Three wheels of a mower's rubber track run in a fork. The chassis side plate is its inner half; this part is the outer half and bridges back to the plate. Lengths are from the middle axle, heights from the ground, widths outward from the side plate.

- Axles at 0 and ±317 mm, 90 and 102 mm high. Wheels 136 and 160 mm across, rims 32 mm wide, centred 65 mm out.
- Axle sets are 109.6 mm long and need 0.4 mm of play. Spigots 16.9 mm across locate them.
- The end axles must slide between 285 and 335 mm to tension the track.
- It is welded to the side plate at a height of 147 mm, where a 4 mm gusset stands on it at ±118 mm.
- Track guides pass below, up to 47 mm high.
- Load: 1,420 N on any one axle, 840 N of it on this part.
- Mud and stones; 1,000 a year.

One folded piece can be both beam and bridge, which leaves a single long weld to the side plate. I use 4 mm S235, laser-cut and bent once: an upright 80 mm deep with its inner face 110 mm from the plate, and a shelf on top at 147 mm.

The wheels are taller than the shelf, so they rise through it: a slot 128 x 38 mm in the middle, and openings of the same width from 205 mm out to the ends. Between them, 141 mm of solid shelf remains on each side, and there the gussets stand.

An end wheel at 335 mm hangs 130 mm beyond that solid part. The upright alone carries 840 N x 130 mm over 4,270 mm³, or 26 MPa. The end axles get slots 100 x 17.5 mm, the middle one a round hole. The lower edge, at 67 mm, clears the guides by 20 mm, and the ends are rounded to 35 mm.

The part in FreeCAD (millimetres):

```python
"""Wheel beam. Outer beam and shelf in one; the wheels rise through the shelf.

The upright's outer face lies in y = 0, and y runs inward to the side plate, at 114.
frame_y, beam_y and track_y count from the machine's middle.
"""

import math

import FreeCAD as App
import Part
from FreeCAD import Vector

ENDS = (-1, 1)  # front, rear
plate = 4  # side plates, beams and brackets; the inside bend radius is one thickness throughout
frame_y = 318  # outer face of a side plate
beam_y, beam_top, beam_half, beam_r = 432, 147, 322, 35
shelf_w = beam_y - frame_y
wheel_slot_w, end_slot_x, mid_slot_l = 38, 205, 128
idler_z = 102
roller_z = 90
track_y = 383
slot_x, slot_l, slot_w = 298, 100, 17.5

Y, Z = Vector(0, 1, 0), Vector(0, 0, 1)


def slot(centre, length, width, across, depth):
    """A solid slot along x; length is overall, across is the direction of its width."""
    run = Vector((length - width) / 2, 0, 0)
    tip = Vector(length / 2, 0, 0)
    side = across * (width / 2)
    a, b = centre - run - side, centre + run - side
    c, d = centre + run + side, centre - run + side
    wire = Part.Wire([
        Part.LineSegment(a, b).toShape(),
        Part.Arc(b, centre + tip, c).toShape(),
        Part.LineSegment(c, d).toShape(),
        Part.Arc(d, centre - tip, a).toShape(),
    ])
    return Part.Face(wire).extrude(depth)


def folded():
    """The bent sheet: shelf and upright."""
    def at(y, z):
        return Vector(-beam_half, y, z)

    r = plate
    bend_y, bend_z = plate + r, beam_top - plate - r

    def mid(radius):
        d = radius * math.sqrt(0.5)
        return at(bend_y - d, bend_z + d)

    bottom = idler_z - beam_r
    wire = Part.Wire([
        Part.LineSegment(at(shelf_w, beam_top), at(bend_y, beam_top)).toShape(),
        Part.Arc(at(bend_y, beam_top), mid(r + plate), at(0, bend_z)).toShape(),
        Part.LineSegment(at(0, bend_z), at(0, bottom)).toShape(),
        Part.LineSegment(at(0, bottom), at(plate, bottom)).toShape(),
        Part.LineSegment(at(plate, bottom), at(plate, bend_z)).toShape(),
        Part.Arc(at(plate, bend_z), mid(r), at(bend_y, beam_top - plate)).toShape(),
        Part.LineSegment(at(bend_y, beam_top - plate), at(shelf_w, beam_top - plate)).toShape(),
        Part.LineSegment(at(shelf_w, beam_top - plate), at(shelf_w, beam_top)).toShape(),
    ])
    return Part.Face(wire).extrude(Vector(2 * beam_half, 0, 0))


def axle_holes():
    holes = [slot(Vector(e * slot_x, 0, idler_z), slot_l, slot_w, Z, Y * plate) for e in ENDS]
    holes.append(Part.makeCylinder(slot_w / 2, plate, Vector(0, 0, roller_z), Y))
    return holes


def wheel_slots():
    y = beam_y - track_y
    down = Vector(0, 0, -plate)
    slots = [slot(Vector(0, y, beam_top), mid_slot_l, wheel_slot_w, Y, down)]
    for e in ENDS:
        slots.append(slot(Vector(e * beam_half, y, beam_top), 2 * (beam_half - end_slot_x), wheel_slot_w, Y, down))
    return slots


upright = slot(Vector(0, 0, idler_z), 2 * (beam_half + beam_r), 2 * beam_r, Z, Y * plate)
beam = folded().fuse(upright).removeSplitter()
for hole in axle_holes() + wheel_slots():
    beam = beam.cut(hole)

result = beam.removeSplitter()
Part.show(result)
```
